Four of these carry the cord hooks of a microphone's elastic mount, so 16,000 are needed a year. Each starts in a radial hole of 4.1 mm, 6 mm deep, in the rim of a steel hub of 22.5 mm radius, and ends in a steel hook's 4.1 mm socket, 2.5 mm deep, which opens upward on a line parallel to the hub's axis at 39 mm radius, with its floor 26.2 mm below the hole's axis. The hook, 29 mm below that axis, brings up to 6 N along the line and a steady 3 N outward, and the outer frame begins at a radius of 49.9 mm, towards which the arm may move 5 mm.

Both ends sit in round sockets at right angles to each other, so a length of rod with one bend does the job. I use 4 mm structural steel rod, S355, cut and bent cold, then brazed at both ends with 0.05 mm all round.

The bend has a centreline radius of 5 mm, a little over one rod diameter. It leaves 11.5 mm straight outside the hub and 21.2 mm straight down to the socket's floor, so both sockets grip straight rod.

The arm's outer side is at 41 mm radius, 8.9 mm from the frame, so the 5 mm of movement stays free.

At the hub's rim the moment is 6 × 16.5 + 3 × 29 = 186 N mm. On a 4 mm rod that is 30 MPa.

CAD program (OpenSCAD, mm):

```openscad
// Arm.

$fn = 96;

ROD_D = 4;
SOCKET_DEEP = 2.5;
HUB_D = 45;
HUB_H = 9;
ARM_DROP = 3.5;
ARM_R = 39;
ARM_BEND = 5;
ARM_IN = 6;
EYE_AT = 5.3;
EYE_Z = 39.5;
HUB_Z = 63;
NUT_Z = HUB_Z + HUB_H;
ARM_FALL = NUT_Z - ARM_DROP - (EYE_Z + EYE_AT - SOCKET_DEEP);

eps = 0.01;

module rod(start, reach, fall, bend, d) {
    // level run
    translate([start, 0, 0])
        rotate([0, 90, 0])
            cylinder(h = reach - bend - start + eps, d = d);

    // bend
    translate([reach - bend, 0, -bend])
        rotate([90, 0, 0])
            rotate_extrude(angle = 90)
                translate([bend, 0])
                    circle(d = d);

    // drop
    translate([reach, 0, -fall])
        cylinder(h = fall - bend + eps, d = d);
}

rod(HUB_D / 2 - ARM_IN, ARM_R, ARM_FALL, ARM_BEND, ROD_D);
```
